Two round lithium cells, 18.4 mm across and 65 mm long, lie side by side in a prosthetic arm with their axes 19 mm apart. Clamps pull them toward a flat bulkhead, and a gap of 2 mm stays between cells and bulkhead. Something has to fill it so that the cells can't rattle when the arm is knocked, without pressing hard on their cans. Two rows of clamp posts stand on the bulkhead across the cells and leave 18 mm free between them. The space is dry and may get warm. Yearly need: ten.

The pad has to act as a soft spring, so it is foam, 3 mm thick. In the 2 mm gap the cells squeeze it by a third, which takes up the spread in printed parts and keeps a light pressure on both cans.

It measures 16 by 32 mm. The 16 mm leaves 1 mm to the posts on either side. The 32 mm reaches 6.5 mm past each cell's line of contact, so one piece serves both cells. The corners are rounded by 2 mm. It is cut from sheet and glued to the bulkhead, where it stays put while the cells go in.

The part in OpenSCAD (millimetres):

```openscad
// Cell pad.

$fn = 96;

FOAM_T = 3;
CLAMP_Y = [-16, 9];

end_gap = 4.5;
width = 32;
corner_r = 2;

module rectangle(us, vs, radius) {
    translate([us[0], vs[0]])
        offset(r = radius)
            offset(delta = -radius)
                square([us[1] - us[0], vs[1] - vs[0]]);
}

linear_extrude(FOAM_T)
    rectangle([CLAMP_Y[0] + end_gap, CLAMP_Y[1] - end_gap], [-width / 2, width / 2], corner_r);
```
